This is the moving top of an orbital shaker; flasks and clip-on attachments stand on it. Datum: centre of the top surface, z up, y rearward.

- Attachments fit a 320 x 320 mm outline. M5 screws enter all four sides, 90 mm either side of the middle, at z=-11.5; thread is needed there.
- Below, four M5 threaded bushes, 11 mm across, at (±69,±69) carry it. Nothing may stand above the top. The machine runs on 230 V, and the table has its protective earth only through these bushes.
- A fixed rim, 274 mm square outside, rises to z=-5. The table must hang over it and shed spills outside. A fixed roof lies at z=-29.
- From its parked place it moves 5 mm to each side and 10 mm rearward.
- Load 7.5 kg, pulling 103 N sideways at z=100.
- Wiped with detergent and 70% alcohol. 2,000 a year.

Spills decide the form: a tray turned upside down, with no open corner. A folded sheet would leave four seams, so the table is pressed from a laser-cut blank of 5052 aluminium in two draws, then trimmed, drilled and anodised against the cleaning agents. The anodic film insulates, so the four bush seats on the underside are masked, 12 mm across, and stay bare metal for the earth.

The sheet is 2.5 mm thick. A countersink 10 mm wide at 90° down to a 6.4 mm hole takes 1.8 mm of it, so M5 heads lie flush with 0.7 mm left below. Edges and corners have an inner radius of one thickness.

The skirt is 19 mm deep. It overlaps the rim by 14 mm in height and stays 10 mm above the roof. It also leaves room round the side threads, which are clinch nuts in 6.4 mm holes. Those holes are made after forming, since drawing would pull them out of shape.

The model, in CadQuery:

```python
"""Table."""

import cadquery as cq

TABLE = 320
SKIRT = 19
TABLE_T = 2.5
TABLE_SINK = 10
TABLE_SCREWS = [(x, y) for x in (-69, 69) for y in (-69, 69)]
WING_X = 90
WING_DROP = 11.5
SKIRT_HOLES = [(x, -WING_DROP) for x in (-WING_X, WING_X)]


def tray(inset=0):
    """The table's outer form, with closed corners; inset by its sheet, the hollow."""
    return (
        cq.Workplane("XY", origin=(0, 0, -SKIRT))
        .box(TABLE - 2 * inset, TABLE - 2 * inset, SKIRT - inset, centered=(True, True, False))
        .edges("|Z or >Z")
        .fillet(2 * TABLE_T - inset)
    )


table = (
    tray()  # its corners are drawn in one piece, without a seam
    .cut(tray(TABLE_T))
    .faces(">Z")
    .workplane(origin=(0, 0, 0))
    .pushPoints(TABLE_SCREWS)
    .cskHole(6.4, TABLE_SINK, 90)
)
for plane in ("XZ", "YZ"):  # for M5 clinch nuts
    table = table.cut(cq.Workplane(plane).pushPoints(SKIRT_HOLES).circle(3.2).extrude(TABLE, both=True))

result = table
```
